At each end of a 25 mm roller axle, something has to hold the bearings on. The axle stops 1.5 mm inside the face of the outermost bearing's inner ring. That ring's face runs from 26 mm to 33.6 mm across, and the shield begins outside it.

An M10 countersunk bolt, 25 mm long, with a 90 degree head of 22.4 mm, screws into the axle's end and pulls with about 22 kN. The part passes that pull to the inner ring. A flat cover closes the hub 7.8 mm outside the ring's face, and neither part nor bolt may touch it, since the cover turns and they don't.

It sits in a greased, closed space. Four go into each machine, and we build 300 machines a year.

The part is a thick washer that bridges the axle's end and bears on a narrow ring. I make it 33 mm across, which uses nearly all of the ring's face and stays off the shield. On that face the 22 kN gives about 70 MPa.

It is 6 mm thick. Where it leaves the ring, on a 26 mm circle, the shear is 22,000 / (π × 26 × 6) = 45 MPa, easy for C45. The countersink is 22.4 mm wide at its mouth, so the full thickness is still there at that circle. The bolt's head ends flush, and 1.8 mm remains to the turning cover.

The bore is 12 mm, so the cone and not the hole centres it on the bolt. It is turned from bar: the seating face first, then parted off, faced and countersunk.

The part in CadQuery (millimetres):

```python
"""End washer."""

import cadquery as cq

AXLE_BOLT_HEAD = (22.4, 6)
END_WASHER = (12, 33, 6)


bore, outside, thickness = END_WASHER
result = (
    cq.Workplane("XY")
    .circle(outside / 2)
    .extrude(thickness)
    .faces(">Z")
    .workplane()
    .cskHole(bore, AXLE_BOLT_HEAD[0], 90)
)
```
